Inside a column, this part slides up and down 350 mm and carries the gripper. Datum: its underside at the middle of the lift; x toward the gripper, y rearward.

- Two 10 mm guide rods at y ±38, running in 10 x 14 x 10 sintered bushes.
- Lead screw at y 18. Its nut, body 14 mm and flange 27 mm, pushes up from below but may drop away 14 mm, guided by M3 shoulder screws at (±10, 18) and (0, -1). Springs on the first two draw you down after it, with 16 to 31 N in all.
- Gripper's tongue, 12 wide and 42 high, meets you at y 0, centred at z 31, with M5 threads at z 18 and 43. Its 9 mm cable socket passes through at z 31.
- On the far side: a touch switch, M2 at y 33.25 and 42.75, z 8, and a cable clamp, M5 at y 0, z 7.

Room: x -28 to 21, y ±55. Load: 30 N, 155 mm to the side, 10 N of it 135 mm forward. When a finger is set down on a table, 50 N push up there instead, against the empty gripper's 20 N. Forty a year.

The load hangs far to the side, so the bushes should stand far apart in height. A block 60 mm high puts their middles 50 mm apart. They then take 30 x 155 / 50 = 93 N sideways. Lengthways the levers count from the screw at y 18, which gives (10 x 153 + 20 x 18) / 50 = 38 N, 100 N together. At a friction of 0.1 the drag is about 20 N.

A finger on a table loads them more: (50 - 20) x 155 / 50 = 93 N sideways and (50 x 153 - 20 x 18) / 50 = 146 N lengthways, 173 N together. Shared by two rods that is 87 N a bush, or 0.9 N/mm² on 10 x 10 mm, which sintered bronze bears easily.

I saw it from 6061 flat bar, 40 x 100 mm, mill it to 36 x 98 mm, and drill and ream it. The bush bores go right through, so each pair lies on one axis.

The tongue sits in a groove 12.1 mm wide and 1.5 mm deep that runs the full height. The groove keeps it from twisting, and two M5 screws through the block pull it in.

The nut's bore is 14.5 mm, which leaves the nut free to drop. Three blind M3 threads in the underside hold its shoulder screws. A 20 mm hole beside the nut saves weight. The switch's and the clamp's threads are tapped in a jig.

The part in build123d (millimetres):

```python
"""Lift carriage."""

import math
from build123d import *

SIDES = (1, -1)
X, Y, Z = Vector(1, 0, 0), Vector(0, 1, 0), Vector(0, 0, 1)
DOWN = (Align.CENTER, Align.CENTER, Align.MAX)


def seat(at, out, across=None):
    """The place of a fastener or a panel part: z points out of the face that it bears on."""
    return Location(Plane(origin=at, x_dir=across, z_dir=out))


def each(homes, seats):
    return [home * s for home in homes for s in seats]


def below(seats, depth):
    return [s * Pos(0, 0, -depth) for s in seats]


EDGE_R = 2  # free corners of blanks
PITCH = {2: 0.4, 2.85: 0.635, 3: 0.5, 4: 0.7, 5: 0.8, 6: 1.0, 7: 0.75, 12: 1.0, 22: 1.5}
CLEAR = {2: 2.4, 3: 3.4, 4: 4.5, 5: 5.5, 6: 6.6}
TAP_DRILL = {2: 1.6, 3: 2.5, 4: 3.3, 5: 4.2}
LEAD_IN = 0.3  # chamfer of bores and shaft ends
SWITCH_T = 6.4
SWITCH_HOLES = 9.5
SWITCH_NUTS = [Pos(s * SWITCH_HOLES / 2, 0, SWITCH_T) for s in SIDES]
LIFT_X = -156
LIFT_Y = 96
ROD_Y = 38
SCREW_Y = 18
LIGHTENING = (-17, 20)
LIFT_BLOCK = (42, 98, 16)
CARRIAGE_TAPPED = 8
CARRIAGE, CARRIAGE_AT = (-16.5, 19.5, 60), Pos(LIFT_X, LIFT_Y, 454)  # from x, to x, height
BUSH_D = 14
NUT_BORE = 14.5
NUT_HOLES = 10
NUT_AT = CARRIAGE_AT * Pos(0, SCREW_Y, 0)
NUT_GUIDES = [seat((s * NUT_HOLES, 0, 0), -Z) for s in SIDES]
NUT_STOP = seat((0, -19, 0), -Z)
TOUCH_SWITCH, TOUCH_THREAD = seat((CARRIAGE[0], ROD_Y, 8), -X, Y), 5  # the nut's plate holds it pressed, so that a broken lead stops the lift too
CLAMP_THREAD = 10
CLAMP_SEAT = seat((CARRIAGE[0], 0, 7), -X, Y)  # its screw lies under those of the tongue
GRIPPER_AT = Pos(0, LIFT_Y, 476)
TONGUE = (12, 42, 9)  # thickness, height, height of its middle
TONGUE_HOLES = (-4, 21)
TONGUE_SEAT = (TONGUE[0] + 0.1, 1.5)
TONGUE_SCREWS = [seat((LIFT_X + CARRIAGE[0], 0, z), -X) for z in TONGUE_HOLES]
COUPLER_PASS = 11


def within(home, seats):
    """Places of the robot as seen from a piece that stands at home."""
    return [home.inverse() * s for s in seats]


def bore(seats, diameter, depth=8):
    with Locations(*[s * Pos(0, 0, 0.5) for s in seats]):
        Cylinder(diameter / 2, depth + 0.5, align=DOWN, mode=Mode.SUBTRACT)


def lead_in(seats, diameter):
    with Locations(*seats):
        Cone(diameter / 2 - LEAD_IN, diameter / 2 + LEAD_IN, 2 * LEAD_IN, align=DOWN, mode=Mode.SUBTRACT)


def drill_depth(size, thread):
    return thread + 3 * PITCH[size]


def drilled(seats, diameter, depth):
    """Blind holes that end in the drill's point."""
    bore(seats, diameter, depth)
    with Locations(*[s * Pos(0, 0, -depth) for s in seats]):
        Cone(0, diameter / 2, diameter / 2 / math.tan(math.radians(59)), align=DOWN, mode=Mode.SUBTRACT)


def tapped(seats, size, thread):
    """Blind tapped holes, with the tap drill's run-out."""
    bore(seats, size, thread)
    drilled(seats, TAP_DRILL[size], drill_depth(size, thread))


def behind(seats, depth):
    """The other ends of bores that are so deep, facing outward there."""
    return [s * Rot(180, 0, 0) for s in below(seats, depth)]


def block(x, y, z, mode=Mode.ADD):
    """A box between pairs of coordinates."""
    with Locations((sum(x) / 2, sum(y) / 2, sum(z) / 2)):
        Box(abs(x[1] - x[0]), abs(y[1] - y[0]), abs(z[1] - z[0]), mode=mode)


CARRIAGE_HOLES = within(CARRIAGE_AT, each([GRIPPER_AT], TONGUE_SCREWS))
CARRIAGE_WIRE = CARRIAGE_AT.inverse() * GRIPPER_AT * seat((LIFT_X + CARRIAGE[0], 0, TONGUE[2]), -X)
CARRIAGE_THREADS = within(CARRIAGE_AT, each([NUT_AT], [*NUT_GUIDES, NUT_STOP]))
TOUCH_THREADS = below(each([TOUCH_SWITCH], SWITCH_NUTS), SWITCH_T)

outer, inner, height = CARRIAGE
bushes, nut = [Pos(0, s * ROD_Y, height) for s in SIDES], [Pos(0, SCREW_Y, height)]
with BuildPart() as carriage:
    with BuildSketch():
        with Locations(((outer + inner) / 2, 0)):
            RectangleRounded(inner - outer, LIFT_BLOCK[1], EDGE_R)
    extrude(amount=height)
    bore(bushes, BUSH_D, height)
    lead_in(bushes + behind(bushes, height), BUSH_D)
    bore(nut, NUT_BORE, height)
    lead_in(nut + behind(nut, height), NUT_BORE)
    bore([Pos(0, LIGHTENING[0], height)], LIGHTENING[1], height)
    tapped(CARRIAGE_THREADS, 3, CARRIAGE_TAPPED)
    tapped(TOUCH_THREADS, 2, TOUCH_THREAD)
    tapped([CLAMP_SEAT], 5, CLAMP_THREAD)
    block((inner - TONGUE_SEAT[1], inner), [s * TONGUE_SEAT[0] / 2 for s in SIDES], (0, height), Mode.SUBTRACT)
    bore(CARRIAGE_HOLES, CLEAR[5], inner - outer)
    bore([CARRIAGE_WIRE], COUPLER_PASS, inner - outer)

result = carriage.part
```
